We need the pusher for the front end of a caulking gun's rod. It enters a sealant cartridge from behind and drives the cartridge's own piston, which does the sealing.

The cartridge's bore is 47 mm, and the cartridge may lie up to 2.4 mm off the rod's axis. The rod ends in a shoulder face 6.8 mm in diameter, followed by an M5 tip 8.5 mm long. A locknut, 8 mm across flats and up to 6.2 mm tall, goes on the tip from the front with a socket spanner. Neither tip nor nut may stand ahead of the face that meets the piston. Thrust is 490 N along the axis. Expect smears of wet and cured sealant. 200,000 a year.

The nut has to hide behind the pushing face, so the part is a dish: a flat rim for the piston and a hub set back 7.5 mm for the nut. With the 1.5 mm sheet, the hub's rear face is 9 mm behind the rim, so the 8.5 mm tip ends 0.5 mm behind the rim's face. A 7 mm dish would end the tip flush, with nothing in hand: pressed 0.2 mm too shallow, it would put the tip 0.2 mm ahead of the rim.

The rim is 41 mm across. In a 47 mm bore that gives 3 mm all round, so a cartridge 2.4 mm off the axis still clears by 0.6 mm.

S355 sheet is blanked, dished, trimmed and pierced, then zinc plated. The wall between hub and rim slopes at 47 degrees with rounded bends. It draws easily, leaves room for the socket spanner and collects less sealant than a straight-sided cup. The centre hole is 5.2 mm. Round it, the rod's shoulder bears on about 15 mm², which is 33 MPa at full thrust.

The model, in FreeCAD:

```python
"""Plunger."""

import math

import FreeCAD as App
import Part
from FreeCAD import Vector

PLUNGER_D, PLUNGER_T, DISH_D, HUB_D, DISH_H, DISH_R = 41, 1.5, 28, 14, 7.5, 3
TIP_HOLE = 5.2

# The dish's side slopes, so the outer corners of the skin sit further out.
slope = math.atan2(DISH_H, (DISH_D - HUB_D) / 2)
shift = PLUNGER_T * math.tan(slope / 2)

# Corners of the half section (x, z, radius)
corners = [
    (TIP_HOLE / 2, DISH_H, 0),
    (HUB_D / 2, DISH_H, DISH_R),
    (DISH_D / 2, 0, DISH_R + PLUNGER_T),
    (PLUNGER_D / 2, 0, 0),
    (PLUNGER_D / 2, PLUNGER_T, 0),
    (DISH_D / 2 + shift, PLUNGER_T, DISH_R),
    (HUB_D / 2 + shift, DISH_H + PLUNGER_T, DISH_R + PLUNGER_T),
    (TIP_HOLE / 2, DISH_H + PLUNGER_T, 0),
]

points = [Vector(x, 0, z) for x, z, radius in corners]
edges = []
last = points[-1]
for i, (x, z, radius) in enumerate(corners):
    start = end = points[i]
    if radius:
        back = (points[i - 1] - points[i]).normalize()
        ahead = (points[i + 1] - points[i]).normalize()
        half = back.getAngle(ahead) / 2
        reach = radius / math.tan(half)
        start = points[i] + back * reach
        end = points[i] + ahead * reach
        middle = points[i] + (back + ahead).normalize() * (radius / math.sin(half) - radius)
    edges.append(Part.LineSegment(last, start).toShape())
    if radius:
        edges.append(Part.Arc(start, middle, end).toShape())
    last = end

section = Part.Face(Part.Wire(edges))

result = section.revolve(Vector(0, 0, 0), Vector(0, 0, 1), 360)
Part.show(result)
```
